Inside a robot's forearm, three drive shafts must each be joined end to end with a shaft of the wrist. Both shafts are 20 mm in diameter, in line, with a 2 mm gap between them. Each has a 6 mm parallel key, 18 mm long, that stands 2.5 mm proud and has its middle 16 mm from the shaft's end. The joint passes 36 N m at peak in both directions, at up to 3,700 rpm. It must not creep along the shafts. When the wrist is fitted, the joined shafts slide into the forearm through an opening 56 mm wide. Each motor then plugs onto the rear end of its drive shaft through a curved-tooth coupling. A robot takes three, which makes 900 a year.

A plain rigid sleeve is enough, because the shafts are in line and the curved-tooth coupling takes up the motor's error. It is 60 mm long, so it reaches 29 mm over each shaft and covers both keys fully.

One keyway, 6 mm wide, is broached right through. At 36 N m the key presses with 3,600 N on about 12 × 2.5 mm of straight flank, or 120 MPa, well within C45.

The outside is 36 mm. That leaves 5.2 mm of wall over the keyway and 10 mm on each side in the 56 mm opening.

Two M6 set screws, 15 mm to either side of the middle, stop the sleeve from creeping. They sit opposite the keyway, where the wall is a full 8 mm thick, and push each shaft toward its key. The bore has 0.04 mm of play, so the sleeve slides on by hand.

CAD program (CadQuery, mm):

```python
"""Coupling."""

import cadquery as cq

LEAD_IN = 0.5
PLAY = 0.04

SHAFT = 20
KEY_W = 6
D, LENGTH = 36, 60
THREAD = 6

HUB_KEYWAY = SHAFT / 2 + 2.8

# The sleeve, with a lead-in on each edge of the outside and the bore
coupling = (
    cq.Workplane("XY")
    .circle(D / 2)
    .circle((SHAFT + PLAY) / 2)
    .extrude(LENGTH)
    .faces("<Z or >Z")
    .edges()
    .chamfer(LEAD_IN)
)

# Tapped holes through the wall on the -x side
holes = (
    cq.Workplane("YZ")
    .pushPoints([(0, LENGTH / 2 - 15), (0, LENGTH / 2 + 15)])
    .circle(THREAD / 2)
    .extrude(-(D / 2 + 1))
)

keyway = cq.Workplane("XY", origin=(0, 0, -1)).box(
    HUB_KEYWAY, KEY_W, LENGTH + 2, centered=(False, True, False)
)

result = coupling.cut(holes).cut(keyway)
```
